We need a stiffener under the suspension stop of a warehouse robot, one each side, 3,000 a year. Measure x aft from the robot's middle, y out from its centre plane, z up from the ground.

- Steel floor plate, 4 mm thick, top at z 25.
- Upright longitudinal web, outer face at y 153.
- Bearing seat: end face at x 102.2, from y 153 to 178, up to z 75.
- Stop pad: front edge at x 102.2, from y 278 to 340, z 25 to 35.

If a drive wheel drops into a hole, the suspension arm lands on the pad at y 291 with up to 5.6 kN. That load must reach the web. The stiffener stands just ahead of x 102.2. The wheel, 200 mm across and from y 305 to 355, has its axle at x 0 and sinks to z 89. The arm, y 281 to 301, comes down to about z 64 there. Dry indoor use.

The 4 mm floor can't carry 5.6 kN out at y 291, so the part is an upright web that makes the floor its lower flange. It is laser cut from 6 mm S355 and welded to floor, web, seat and pad.

At the web the moment is 5.6 kN × 138 mm = 770 Nm. The rib is 45 high there. With 60 mm of floor acting as flange the stress is about 210 MPa, under the 355 yield.

Full height, z 70, runs to y 178, so the end of the bearing seat is welded over its full width. The top then slopes to z 42 at y 275, which is 6 mm short of the arm. It stays low to y 344, past the pad. At z 70 the sunk wheel would reach x 98 and strike the rib, whose front face is at x 96. At z 42 it reaches only x 88. The two bends in the top edge have 8 mm radii, to avoid sharp notches.

The part in FreeCAD (millimetres):

```python
"""Stop rib, drawn flat: x here is the brief's y, y is its z, and the thickness, z 0 to 6, fills its x 96.2 to 102.2."""

import FreeCAD as App
import Part
from FreeCAD import Vector

BASE_TOP = 25
WEB_T = 6
WEB_Y = 150
WEB_OUT = WEB_Y + WEB_T / 2
STOP_RIB_TOP = 70
STOP_RIB_LOW = 42
THICK = 20  # thickness of the suspension arm
ROCKER_Y = 291
PIVOT_Y = 299
LUG_PAD_W = 90
HUB_Y = ROCKER_Y - THICK / 2
SEAT_T = 25
OBLONG_R = 2


def outline(*points):
    """A polygon through points that go anticlockwise."""
    pts = [Vector(x, y, 0) for x, y in points]
    return Part.Face(Part.makePolygon(pts + pts[:1]))


def corners(solid, *points):
    mids = [Vector(x, y, WEB_T / 2) for x, y in points]
    return [e for e in solid.Edges if any((e.CenterOfMass - m).Length < 0.001 for m in mids)]


def side_rib(top, knee, foot, low):
    """From a long web outward; between knee and foot it falls from top to low."""
    end, step = PIVOT_Y + LUG_PAD_W / 2, [(foot, low), (knee, top)]
    face = outline((WEB_OUT, BASE_TOP), (end, BASE_TOP), (end, low), *step, (WEB_OUT, top))
    s = face.extrude(Vector(0, 0, WEB_T))
    s = s.makeFillet(8, corners(s, *step))
    return s.makeFillet(OBLONG_R, corners(s, (end, low)))


result = side_rib(STOP_RIB_TOP, WEB_OUT + SEAT_T, HUB_Y - 6, STOP_RIB_LOW)
Part.show(result)
```
